This shaft swings nine copper-faced vanes between the turns of a 13.56 MHz coil to tune an RF match box. We build 300 boxes a year, one shaft in each.

Measure along the axis from the flange face of the front bush. A 5.96 mm steel spindle comes through that bush and ends 19 mm behind the face; a 2 mm hole crosses it 10 mm behind the face. The rear bush has a 6 mm bore and runs from 165 to 175 mm. The vanes are 1.6 mm thick and sit every 14.73 mm from 41.8 mm, leaning 6.58 degrees. Each ends in a fork, 13 mm across with a 6.3 mm gap.

The coil's outside passes 9.4 mm from the shaft's axis and carries about 2 kV. The swing is 60 degrees in 2 s. If a vane jams, the drive gives 0.30 N m before its clutch slips. Air reaches about 50 C, and I estimate the vanes' hottest place at 60 K above that.

A metal shaft would join all nine vanes electrically and stand close to a 2 kV coil. I use G10, a glass-epoxy laminate that insulates, takes the heat and bonds well with epoxy. It is turned, then the slots are milled.

At 12 mm diameter the shaft clears the coil by 3.4 mm. Each vane gets a pair of slanted slots, one from each side, leaving a 6 mm web for its fork to straddle. The slots are 1.8 mm wide, so a 1.6 mm vane has 0.1 mm of epoxy on each face.

The spindle is glued into a 6 mm bore, 19.4 mm deep. A 2 mm cross hole takes a pin as well, so the drive does not rest on glue alone: a jam puts 0.30 N m / 6 mm = 50 N on each side of it.

The front end runs 0.1 mm from its bush flange. The rear shoulder stops 1 mm short of the other flange, so only the front locates the shaft. The rear pivot is 5.85 mm in diameter.

The model, in CadQuery:

```python
"""Vane shaft, its axis on Z, rear end up; the front bush's flange face is at Z = 11."""

import cadquery as cq

PLATE = 10
SHAFT = 6
END_PLAY = 0.1
BUSH_FLANGE = 1
CROSS_PIN = 2
COIL_PITCH = 14.73
VANES = 9
VANE_TILT = 6.58
VANE_FIRST = 52.8
VANE_YS = [VANE_FIRST + k * COIL_PITCH for k in range(VANES)]
VANE_SHAFT = 12
VANE_WEB = 6
VANE_SLOT = 1.8
SPINDLE_END, SPINDLE_PIN, PIVOT_PLAY = 30, 21, 0.15
SUPPORT_Y = 177
FRAME_T = 10

SHOULDER = PLATE + BUSH_FLANGE + END_PLAY
VANE_STEPS = [(VANE_SHAFT, SUPPORT_Y - BUSH_FLANGE - 1), (SHAFT - PIVOT_PLAY, SUPPORT_Y + FRAME_T)]

(body_d, body_end), (pivot_d, pivot_end) = VANE_STEPS

shaft = (
    cq.Workplane("YZ")
    .polyline([
        (0, SPINDLE_END + 0.5),
        (SHAFT / 2, SPINDLE_END + 0.5),
        (SHAFT / 2, SHOULDER),
        (body_d / 2, SHOULDER),
        (body_d / 2, body_end),
        (pivot_d / 2, body_end),
        (pivot_d / 2, pivot_end),
        (0, pivot_end),
    ])
    .close()
    .revolve(360, (0, 0), (0, 1))
    .faces(">Z")
    .edges()
    .chamfer(0.5)
)

cross_hole = (
    cq.Workplane("YZ", origin=(0, 0, SPINDLE_PIN))
    .circle(CROSS_PIN / 2)
    .extrude(VANE_SHAFT / 2, both=True)
)
shaft = shaft.cut(cross_hole)

# A vane's two slots, slanted like the winding.
vane_slots = (
    cq.Workplane("XY")
    .pushPoints([(VANE_WEB, 0), (-VANE_WEB, 0)])
    .box(VANE_WEB, 2 * VANE_SHAFT, VANE_SLOT)
    .rotate((0, 0, 0), (1, 0, 0), -VANE_TILT)
)
for y in VANE_YS:
    shaft = shaft.cut(vane_slots.translate((0, 0, y)))

result = shaft
```
